Four corner posts hold up the table frame of a laser welding desk. Each is welded between a bottom and a top rail, and 480 are needed a year.

- Both rails are 50 mm square steel tube, one straight above the other. Their facing sides are 521 mm apart.
- The cabinet's side sheet lies flat on the rails' outer faces, so the post may not stand outside that plane.
- Load on each post: 2 kN downwards, and 530 N sideways at the top when a slide stops at full force. Both ends may be taken as fixed.
- The top should sway less than 0.3 mm under the side load.
- Indoor use. The post is painted together with the finished frame.

The sideways push decides the section; the downward load is small. I take S235 square tube, 50 × 50 × 3 mm, the same outside size as the rails. Its outer face then runs flush with theirs and stays out of the side sheet's way.

Its second moment of area is about 199,000 mm⁴. With both ends fixed, 530 N over 521 mm gives 530 × 521³ / (12 × 210,000 × 199,000) = 0.15 mm of sway, half of what is allowed. The bending stress at the ends is about 17 MPa.

The piece is sawn square to 521 mm and has no holes. Square ends matter, because they set the gap for the weld. The powder coat goes on with the whole frame.

The part in FreeCAD (millimetres):

```python
"""Post."""

import FreeCAD as App
import Part
from FreeCAD import Vector

BASE_Z = 130
TABLE_Z = 780
TABLE_T = 15
SHEET = 2
TUBE, TUBE_WALL, TUBE_R = 50, 3, 4.5
LOW_Z = BASE_Z + SHEET + TUBE / 2
PAD_T = 12
HIGH_Z = TABLE_Z - TABLE_T - PAD_T - TUBE / 2
POST_L = HIGH_Z - LOW_Z - TUBE
length = POST_L


def rounded_bar(size, radius):
    bar = Part.makeBox(size, size, length, Vector(-size / 2, -size / 2, -length / 2))
    corners = [e for e in bar.Edges if e.BoundBox.ZLength > length / 2]
    return bar.makeFillet(radius, corners)


outer = rounded_bar(TUBE, TUBE_R)
inner = rounded_bar(TUBE - 2 * TUBE_WALL, TUBE_R - TUBE_WALL)

result = outer.cut(inner)
Part.show(result)
```
